From the middle of the foot of a 56 x 56 x 31 mm toy controller, this top shell lands at 16 mm along the sides and 17.6 mm in the corners (from 20.4 mm outward), on 2 mm screws at x, y ±24.5 that reach 23.6 mm. It holds a 1 mm board at 24 mm by 1.6 mm screws at x ±10, y -20.3 and x 0, y 22.3; three 9.9 x 4.8 mm sockets stand in the right wall at y -12.4, 0, 12.4, an 11 x 1 mm card enters in front at 23.1 mm, and fingers must work two switches whose plungers end at x ±16.3, y -26.64, 22.35 mm up. On the board lies a 43.8 x 34 mm display (x 2.1, y -1), whose top is at 28.6 mm. A second board, the middle one, 1.6 mm thick, lies at 16 mm under the shell's columns; its tab over the charging socket is 11 mm wide and ends at y 26.6. Sound must get out at the rear. On top go 7.5 x 5.6 mm keys (x ±7.1, ±17.5, y 22.3), 13.4 x 1.7 mm light bars (x ±15.3, y -22.9), a 47.6 x 36.1 x 1 mm lens (x 1.25, y -1) and a 53.9 mm square, 1 mm panel; 20,000 yearly.

The front switches need something to press them, and the wall itself can do it. A slit of about 0.5 mm frees two tongues, each with a 6.4 mm pad level with the wall and a leaf 0.8 mm thick above it. Their backs stand 0.1 mm off the plungers. A 1 mm slot through the deck lets the wall above give too. ABS takes this bending and moulds well, with slides at front, rear and right.

The card slot narrows from 13 to 11.5 mm and so leads the card in; a 1.3 mm deep scoop makes room for a fingertip. The right-hand windows are closed all round, 10.3 x 5.2 mm.

The deck is 1.4 mm thick and guides keys and light bars. A ledge carries the lens, and the panel lies in a 1 mm recess, where it hides the deck's other openings. Corner columns have 1.6 mm pilots for the case screws and are cored from above, so that their tops do not sink.

CAD program (FreeCAD, mm):

```python
"""Upper shell."""

import math

import FreeCAD as App
import Part
from FreeCAD import Vector

GRID = 8
WIDTH, HEIGHT, CORNER_R = 7 * GRID, 31, 3
HALF = WIDTH / 2
WALL = 1.8
DRAFT = 0.5
TOP_EDGE_R = 0.6
INNER_R = 0.4
MIDDLE_Z = 2 * GRID
MAIN_Z = 3 * GRID
BOARD_T = 1.6
SEAM_SPAN, SEAM_R, EAR_H = 40.8, 0.5, 1.6  # each shell's skirt drops between the corner ears of the one below
HAIRLINE = 0.1  # under the front skirt; at the corners and on the other walls the shells butt, flush and without a gap
SEAM_PLAY = 0.05  # at each end of a skirt
BOARD_ROOM = BOARD_T + 0.2  # a board of +-0.16 never holds a seam open; the skirt above keeps it down by its sockets
RIB_T = 1
SCREW_AT = 24.5
SCREW_D = 2
PILOT_D = 1.6
PILOT_TOP = 24.2
TOP_COLUMN_R = 2.2
LEAD_IN = 0.3
CORING_D, CORING_Z = 2.6, 25.4  # keeps the top of each column from sinking
BOARD_SCREWS = ((-10, -20.3), (10, -20.3), (0, 22.3))  # hold and locate the main board in the upper shell
BOARD_SCREW_D = 1.6
BOARD_PILOT_D = 1.25
BOSS_D = 3.2
PH_PITCH = 2
PH_H = 4.8
OPENING_H, OPENING_PLAY = 5.2, 0.2
SIDE_PITCH = 12.4
SIDE_PORTS_Y = (-SIDE_PITCH, 0, SIDE_PITCH)
USB_TAB_W, USB_TAB_TO = 11, 26.6  # the middle board's tab over the charging socket, at the rear
BUTTON_X, BUTTON_Z, PAD_D, PAD_EDGE_R = 16.3, 22.3, 6.4, 0.4
SLIT, SLIT_DRAFT = 0.5, 3
TONGUE_TOP, TONGUE_SINK = 27.4, 0.4  # it lies this little below the wall's face, and sweeps up into it
RELIEF_L, RELIEF_W = 11.4, 1  # under the panel, a slot parts the wall above it from the deck, so that this gives too
SIDE_SWITCH_Y = -24.6
PLUNGER_REACH, PLUNGER_Z, PLUNGER_H = 2.04, 1.65, 1.2
PLUNGER_FOOT = MAIN_Z - PLUNGER_Z - PLUNGER_H / 2
BUTTON_PLAY = 0.1  # free play; with the switch's stroke, no tolerance holds it closed
TONGUE_BACK = SIDE_SWITCH_Y - PLUNGER_REACH - BUTTON_PLAY  # leaves a leaf 0.8 thick above the pad
TONGUE_ROOT = TONGUE_TOP - TONGUE_SINK
CARD_W, CARD_H, CARD_Z = 13, 1.8, 23.1
THROAT_W, THROAT_H = 11.5, 1.7  # the slot's sides lead the card to the holder's mouth; its roof and floor stay clear of the card
SCOOP_D, SCOOP_DEPTH = 6.8, 1.3
VENT_W, VENT_H, VENT_PITCH, VENT_Z, VENTS = 1.2, 3.6, 2.6, 22, 4
PANEL_W, PANEL_T, PANEL_R, PANEL_PLAY = 53.9, 1, 2.05, 0.15
DECK_TOP = HEIGHT - PANEL_T
DECK_Z = DECK_TOP - 1.4
WINDOW_Y = -1
KEYS_X, KEY_Y = (-17.5, -7.1, 7.1, 17.5), 22.3
KEY_W = 7.5
KEY_L = 5.6
KEY_R = 0.6
KEY_PLAY = 0.2
BAR_X, BAR_Y, BAR_L, BAR_W, BAR_PLAY = 15.3, -22.9, 13.4, 1.7, 0.1
BOARD_HALF = 25.9
MAIN_SLIDE = 1.7  # the main board slides this far to put its sockets into their windows
MAIN_T = 1
MAIN_TOP = MAIN_Z + MAIN_T
DISPLAY_W = 43.8
DISPLAY_L = 34
DISPLAY_X = 2.1
POCKET_PLAY, POCKET_WALL, LEDGE_W = 0.2, 2, 1
POCKET_X, POCKET_W, POCKET_L = DISPLAY_X - MAIN_SLIDE / 2, DISPLAY_W + MAIN_SLIDE + 2 * POCKET_PLAY, DISPLAY_L + 2 * POCKET_PLAY
LENS_T = 1
LEDGE_Z = DECK_TOP - LENS_T
SCREWS = [(x, y) for x in (-SCREW_AT, SCREW_AT) for y in (-SCREW_AT, SCREW_AT)]
UP = Vector(0, 0, 1)


def ph_width(ways):
    return (ways - 1) * PH_PITCH + 3.9


def rectangle(x, y, width, length):
    """A rectangle centred on x and y."""
    a, b = width / 2, length / 2
    return Part.makePolygon([Vector(x - a, y - b, 0), Vector(x + a, y - b, 0), Vector(x + a, y + b, 0),
                             Vector(x - a, y + b, 0), Vector(x - a, y - b, 0)])


def rounded_rectangle(width, length, r):
    """A rectangle with round corners, centred on the origin."""
    x, y = width / 2 - r, length / 2 - r
    return Part.Wire([
        Part.makeLine(Vector(-x, -y - r, 0), Vector(x, -y - r, 0)),
        Part.makeCircle(r, Vector(x, -y, 0), UP, 270, 360),
        Part.makeLine(Vector(x + r, -y, 0), Vector(x + r, y, 0)),
        Part.makeCircle(r, Vector(x, y, 0), UP, 0, 90),
        Part.makeLine(Vector(x, y + r, 0), Vector(-x, y + r, 0)),
        Part.makeCircle(r, Vector(-x, y, 0), UP, 90, 180),
        Part.makeLine(Vector(-x - r, y, 0), Vector(-x - r, -y, 0)),
        Part.makeCircle(r, Vector(-x, -y, 0), UP, 180, 270),
    ])


def slot(a, b, side):
    """A slot with its round ends about a and b; side points from its middle line to its edge."""
    end = (b - a).normalize() * side.Length
    return Part.Wire([
        Part.makeLine(a + side, b + side),
        Part.Arc(b + side, b + end, b - side).toShape(),
        Part.makeLine(b - side, a - side),
        Part.Arc(a - side, a - end, a + side).toShape(),
    ])


def prism(plan, bottom, top):
    return Part.Face(plan.translated(Vector(0, 0, bottom))).extrude(Vector(0, 0, top - bottom))


def drafted(plan, start, end):
    """A plan, given as a function of its inset, extruded up or down from start to end, narrowing by the draft."""
    inset = abs(end - start) * math.tan(math.radians(DRAFT))
    return Part.makeLoft([plan(0).translated(Vector(0, 0, start)), plan(inset).translated(Vector(0, 0, end))], True, True)


def pins(places, diameter, start, end):
    """Round pins from start to end, narrowing by the draft."""
    height = abs(end - start)
    tip = diameter / 2 - height * math.tan(math.radians(DRAFT))
    axis = Vector(0, 0, 1 if end > start else -1)
    return [Part.makeCone(diameter / 2, tip, height, Vector(x, y, start), axis) for x, y in places]


def lead_ins(places, screw_d, pilot_d, z):
    return [Part.makeCone(screw_d / 2 + 0.05, pilot_d / 2 - 0.05, LEAD_IN, Vector(x, y, z)) for x, y in places]


def edges_at(shape, z):
    return [e for e in shape.Edges if abs(e.CenterOfMass.z - z) < 0.01]


def outline(inset=0.0):
    """The plan of the case, drawn in by inset."""
    return rounded_rectangle(WIDTH - 2 * inset, WIDTH - 2 * inset, CORNER_R - inset)


def column(inset):
    """The plan of a corner column, round about its screw and running into the walls."""
    r = TOP_COLUMN_R + 0.1 - inset
    low, high = SCREW_AT - r, HALF - WALL * 0.6 - inset
    sides = Part.makePolygon([Vector(SCREW_AT, low, 0), Vector(high, low, 0), Vector(high, high, 0),
                              Vector(low, high, 0), Vector(low, SCREW_AT, 0)])
    return Part.Wire([Part.makeCircle(r, Vector(SCREW_AT, SCREW_AT, 0), UP, 180, 270)] + sides.Edges)


def ear_rebates(z):
    """What a shell loses at its corners, where the ears of the shell below stand, and the hairline under its front skirt."""
    s, r, top, far = SEAM_SPAN / 2 - SEAM_PLAY, SEAM_R, z + EAR_H, HALF + 2
    k = r * (1 - math.sqrt(0.5))
    outside = Part.makePolygon([Vector(s + r, 0, top), Vector(far, 0, top), Vector(far, 0, z - 1),
                                Vector(s - r, 0, z - 1), Vector(s - r, 0, z)])
    section = Part.Wire(outside.Edges + [
        Part.Arc(Vector(s - r, 0, z), Vector(s - k, 0, z + k), Vector(s, 0, z + r)).toShape(),
        Part.makeLine(Vector(s, 0, z + r), Vector(s, 0, top - r)),
        Part.Arc(Vector(s, 0, top - r), Vector(s + k, 0, top - k), Vector(s + r, 0, top)).toShape(),
    ])
    along_y = Part.Face(section).extrude(Vector(0, far, 0))
    along_x = along_y.mirror(Vector(0, 0, 0), Vector(1, -1, 0))
    ear = along_y.common(along_x)
    ears = [ear.rotated(Vector(0, 0, 0), UP, angle) for angle in (0, 90, 180, 270)]
    return ears + [Part.makeBox(SEAM_SPAN, far, HAIRLINE, Vector(-SEAM_SPAN / 2, -far, z))]


def usb_tab_relief():
    """The upper shell's skirt passes round the tab over the charging socket."""
    return Part.makeBox(USB_TAB_W + 1, USB_TAB_TO + 0.2, BOARD_ROOM + 0.2, Vector(-(USB_TAB_W + 1) / 2, 0, MIDDLE_Z))


def upper_face(z):
    """Where the upper shell's front face lies, with its draft."""
    return -HALF + (z - MIDDLE_Z) * math.tan(math.radians(DRAFT))


def tongue_back(z):
    """Where a tongue's back lies, and the wall's above and below it, with their draft."""
    return TONGUE_BACK + (z - PLUNGER_FOOT) * math.tan(math.radians(DRAFT))


def at_buttons(section, width):
    """A section in y and z, extruded to a width at both buttons."""
    one = Part.Face(section.translated(Vector(-width / 2, 0, 0))).extrude(Vector(width, 0, 0))
    return [one.translated(Vector(x, 0, 0)) for x in (-BUTTON_X, BUTTON_X)]


def behind_tongues():
    """A groove thins the wall behind each tongue and runs on through the deck; the main board's tab rises and slides in it."""
    points = [(tongue_back(MIDDLE_Z), MIDDLE_Z), (BAR_Y, MIDDLE_Z), (BAR_Y, DECK_Z), (tongue_back(DECK_Z) + RELIEF_W, DECK_Z),
              (tongue_back(DECK_Z) + RELIEF_W, DECK_TOP), (tongue_back(DECK_TOP), DECK_TOP)]
    section = Part.makePolygon([Vector(0, y, z) for y, z in points + points[:1]])
    return at_buttons(section, RELIEF_L)


def display_pocket(more=0.0):
    return rectangle(POCKET_X, WINDOW_Y, POCKET_W + 2 * more, POCKET_L + 2 * more)


def upper_room():
    """The hollow of the upper shell, up to the deck."""
    room = drafted(lambda inset: outline(WALL + inset), MIDDLE_Z, DECK_Z)
    room = room.makeFillet(INNER_R, edges_at(room, DECK_Z))
    return room.fuse(behind_tongues())


def key_holes(play=KEY_PLAY):
    hole = prism(rounded_rectangle(KEY_W + 2 * play, KEY_L + 2 * play, KEY_R + play), DECK_Z, DECK_TOP)
    return [hole.translated(Vector(x, KEY_Y, 0)) for x in KEYS_X]


def bar_slots(play=BAR_PLAY):
    reach = (BAR_L - BAR_W) / 2
    side = Vector(0, BAR_W / 2 + play, 0)
    return [prism(slot(Vector(x - reach, BAR_Y, 0), Vector(x + reach, BAR_Y, 0), side), DECK_Z, DECK_TOP)
            for x in (-BAR_X, BAR_X)]


def tongue(x, width, top, y):
    """A U-shaped button tongue, in a plane parallel to the front wall."""
    r = width / 2
    sides = Part.makePolygon([Vector(x + r, y, BUTTON_Z), Vector(x + r, y, top), Vector(x - r, y, top), Vector(x - r, y, BUTTON_Z)])
    end = Part.Arc(Vector(x - r, y, BUTTON_Z), Vector(x, y, BUTTON_Z - r), Vector(x + r, y, BUTTON_Z)).toShape()
    return Part.Wire(sides.Edges + [end])


def button_cuts():
    width = PAD_D + 2 * SLIT + 0.1
    inset = WALL * math.tan(math.radians(SLIT_DRAFT))
    return [Part.makeLoft([tongue(x, width, TONGUE_TOP, -HALF),
                           tongue(x, width - 2 * inset, TONGUE_TOP - inset, -HALF + WALL)], True, True)
            for x in (-BUTTON_X, BUTTON_X)]


def buttons():
    """Two tongues that sweep up into the wall, each with a round pad that is level with it."""
    foot, top = BUTTON_Z - PAD_D / 2, TONGUE_TOP + TONGUE_SINK
    face = upper_face(TONGUE_TOP) + TONGUE_SINK
    points = [(face, TONGUE_ROOT), (face, foot), (tongue_back(foot), foot), (tongue_back(top), top),
              (upper_face(top), top), (upper_face(TONGUE_TOP), TONGUE_TOP)]
    points = [Vector(0, y, z) for y, z in points]
    k = TONGUE_SINK * math.sqrt(0.5)
    sweep = Part.Arc(points[-1], Vector(0, face - TONGUE_SINK + k, TONGUE_ROOT + k), points[0]).toShape()
    section = Part.Wire(Part.makePolygon(points).Edges + [sweep])
    leaves = []
    for x, leaf in zip((-BUTTON_X, BUTTON_X), at_buttons(section, PAD_D)):
        leaf = leaf.common(Part.Face(tongue(x, PAD_D, DECK_Z, -HALF)).extrude(Vector(0, WALL, 0)))
        pad = Part.makeCylinder(PAD_D / 2, HALF + face, Vector(x, -HALF, BUTTON_Z), Vector(0, 1, 0))
        pad = pad.makeFillet(PAD_EDGE_R, [e for e in pad.Edges if e.CenterOfMass.y < -HALF + 0.01])
        leaves.append(leaf.fuse(pad))
    return leaves


foot = MIDDLE_Z + BOARD_ROOM
scoop_r = (SCOOP_D**2 / 4 + SCOOP_DEPTH**2) / (2 * SCOOP_DEPTH)

shell = drafted(outline, MIDDLE_Z, HEIGHT)
shell = shell.makeFillet(TOP_EDGE_R, edges_at(shell, HEIGHT))
panel_w = PANEL_W + 2 * PANEL_PLAY
shell = shell.cut(prism(rounded_rectangle(panel_w, panel_w, PANEL_R + PANEL_PLAY), DECK_TOP, HEIGHT))
shell = shell.cut(upper_room())
shell = shell.cut(ear_rebates(MIDDLE_Z))
shell = shell.cut(usb_tab_relief())

# The columns end just above the middle board's corners
one = drafted(column, DECK_Z, foot)
shell = shell.fuse([one.rotated(Vector(0, 0, 0), UP, angle) for angle in (0, 90, 180, 270)])
shell = shell.cut(pins(SCREWS, PILOT_D + 0.05, foot, PILOT_TOP))
shell = shell.cut(lead_ins(SCREWS, SCREW_D, PILOT_D, foot))
shell = shell.cut(pins(SCREWS, CORING_D, DECK_TOP, CORING_Z))

# A wall round the display carries the lens on its ledge; on the right the display's tail passes under it
shell = shell.fuse(drafted(lambda inset: display_pocket(POCKET_WALL - inset), DECK_Z, LEDGE_Z - RIB_T))
shell = shell.fuse(drafted(lambda inset: rectangle(POCKET_X - POCKET_WALL, WINDOW_Y, POCKET_W - 2 * inset,
                                                   POCKET_L + 2 * POCKET_WALL - 2 * inset), DECK_Z, MAIN_TOP))
shell = shell.cut(drafted(lambda inset: display_pocket(-inset), MAIN_TOP, LEDGE_Z))
shell = shell.cut(prism(display_pocket(LEDGE_W), LEDGE_Z, DECK_TOP))

# Bosses for the main board
shell = shell.fuse(pins(BOARD_SCREWS, BOSS_D, DECK_Z, MAIN_TOP))
shell = shell.cut(pins(BOARD_SCREWS, BOARD_PILOT_D + 0.05, MAIN_TOP, DECK_TOP))
shell = shell.cut(lead_ins(BOARD_SCREWS, BOARD_SCREW_D, BOARD_PILOT_D, MAIN_TOP))

shell = shell.cut(key_holes() + bar_slots())

shell = shell.cut(button_cuts())
shell = shell.fuse(buttons())

# Card slot, which narrows inward, and finger scoop
sections = []
for y, width, height in ((-HALF, CARD_W, CARD_H), (-BOARD_HALF - 0.2, THROAT_W, THROAT_H)):
    section = rounded_rectangle(width, height, 0.2)
    section.Placement = App.Placement(Vector(0, y, CARD_Z), App.Rotation(Vector(1, 0, 0), 90))
    sections.append(section)
shell = shell.cut(Part.makeLoft(sections, True, True))
shell = shell.cut(Part.makeSphere(scoop_r, Vector(0, -HALF + SCOOP_DEPTH - scoop_r, CARD_Z)))

opening_w = ph_width(4) + 2 * OPENING_PLAY
shell = shell.cut([Part.makeBox(WALL + 0.5, opening_w, OPENING_H,
                                Vector(HALF - WALL - 0.5, y - opening_w / 2, MAIN_Z - PH_H / 2 - OPENING_H / 2))
                   for y in SIDE_PORTS_Y])
vents = []
for i in range(VENTS):
    x = (i - (VENTS - 1) / 2) * VENT_PITCH
    reach = (VENT_H - VENT_W) / 2
    vent = slot(Vector(x, HALF, VENT_Z - reach), Vector(x, HALF, VENT_Z + reach), Vector(VENT_W / 2, 0, 0))
    vents.append(Part.Face(vent).extrude(Vector(0, -WALL - 0.5, 0)))
shell = shell.cut(vents)

result = shell.removeSplitter()
Part.show(result)
```
